- Purpose: the main pivot of a fret-pressing tool, carrying the whole press force from a clevis to a rocker.
- Clevis, from its front face: two legs with 5.5 mm reamed bores, 15 mm over both and 8.65 mm between them. The front bore has a 0.2 mm chamfer. Each leg is 10 mm wide round the bore.
- Rocker: 8.5 mm wide at its hubs, with a 5.5 mm bore, centred between the legs. It swings at every stroke and must stay free.
- Load: 1,000 N across the middle, with no yielding at 1,500 N.
- The pivot must not squeeze the legs together or shake loose, yet must come out with hand tools.
- The legs and rocker are bare brass; the workshop is dry, and rust is not accepted.
- 2,000 a year.

A plain bolt would clamp the legs onto the rocker and let its thread wear the bores. A shoulder screw avoids both.

- **Shoulder:** 5.42 mm in diameter, for 0.08 mm of play, and 15.2 mm long. A lock nut tightens against its end and leaves the legs 0.2 mm of float.
- **Strength:** the bending moment is 500 × (5.91 − 2.13) ≈ 1,890 N·mm, which gives 121 MPa, or 182 at 1,500 N. Cold-headed 304 stainless yields at about 450.
- **End:** M4, 6.8 mm long, which passes right through a nylon-insert nut. A relief 1.1 mm wide lets the nut reach the shoulder.
- **Head:** a low button with an 8.6 mm flange, inside the leg's 10 mm, and a socket for a 2.5 mm key. The 0.2 mm fillet under it sits in the bore's chamfer.

The blank is cold-headed from wire, and the thread and relief are rolled, so little metal is wasted on the wide head.

CAD program (OpenSCAD, mm):

```openscad
// Main screw.

$fn = 96;

MAIN_BORE = 5.5;
RUN_PLAY = 0.08;      // of a screw's shoulder in its bores
END_PLAY = 0.2;       // a shoulder is longer than its fork, which the nut can't pinch
CLEVIS_T = 15;
MAIN_HEAD = [8.6, 0.8, 7.2, 2.4, 2.5];  // flange_d, flange_h, dome_d, height, key
HEAD_FILLET = 0.2;
SOCKET_DEPTH = 0.65;  // the socket's depth is a share of the head's height
MAIN_END = [4, 0.7, 6.8, 3, 1.1];       // d, pitch, length, relief_d, relief_l
eps = 0.01;

// Points of the counterclockwise arc of radius r from a to b.
function radius_arc(a, b, r, steps = 24) =
    let (
        chord = b - a,
        l = norm(chord),
        centre = (a + b) / 2 + sqrt(r * r - l * l / 4) / l * [-chord[1], chord[0]],
        start = atan2(a[1] - centre[1], a[0] - centre[0]),
        sweep = 2 * asin(l / 2 / r)
    )
    [for (i = [0:steps]) centre + r * [cos(start + sweep * i / steps), sin(start + sweep * i / steps)]];

// Half of a shoulder screw, with the countersink that leads into its socket.
module screw_section(head, shoulder_d, shoulder_l, end) {
    flange_d = head[0];
    flange_h = head[1];
    dome_d = head[2];
    height = head[3];
    key = head[4];
    d = end[0];
    pitch = end[1];
    length = end[2];
    relief_d = end[3];
    relief_l = end[4];
    sink = height - 0.2 * key;
    neck = -shoulder_l - relief_l;
    tip = -shoulder_l - length;

    intersection() {
        translate([0, tip - eps])
            square([flange_d, height - tip + 2 * eps]);
        difference() {
            union() {
                // Head and shoulder, with fillets under and over the flange
                offset(r = -HEAD_FILLET) offset(delta = HEAD_FILLET) {
                    offset(r = HEAD_FILLET) offset(delta = -HEAD_FILLET)
                        translate([-flange_d / 2, 0])
                            square([flange_d, flange_h]);
                    polygon(concat(
                        [[-dome_d / 2, height], [-dome_d / 2, flange_h / 2], [dome_d / 2, flange_h / 2]],
                        radius_arc([dome_d / 2, flange_h], [0.7 * key, height], 0.6 * dome_d)
                    ));
                    translate([-shoulder_d / 2, -shoulder_l])
                        square([shoulder_d, shoulder_l + flange_h / 2]);
                }
                // Relief and threaded end
                polygon([
                    [0, tip], [(d - pitch) / 2, tip], [d / 2, tip + pitch / 2], [d / 2, neck],
                    [relief_d / 2, neck], [relief_d / 2, -shoulder_l + eps], [0, -shoulder_l + eps]
                ]);
            }
            // Countersink
            polygon([
                [-eps, sink], [0.4 * key, sink],
                [0.6 * key + eps, height + eps], [-eps, height + eps]
            ]);
        }
    }
}

module make_screw(head, shoulder_d, shoulder_l, end) {
    height = head[3];
    key = head[4];
    corner_r = key / 2 / cos(30);

    difference() {
        rotate_extrude()
            screw_section(head, shoulder_d, shoulder_l, end);
        // Hex socket
        translate([0, 0, height - SOCKET_DEPTH * height])
            cylinder(r = corner_r, h = SOCKET_DEPTH * height + eps, $fn = 6);
    }
}

make_screw(MAIN_HEAD, MAIN_BORE - RUN_PLAY, CLEVIS_T + END_PLAY, MAIN_END);
```
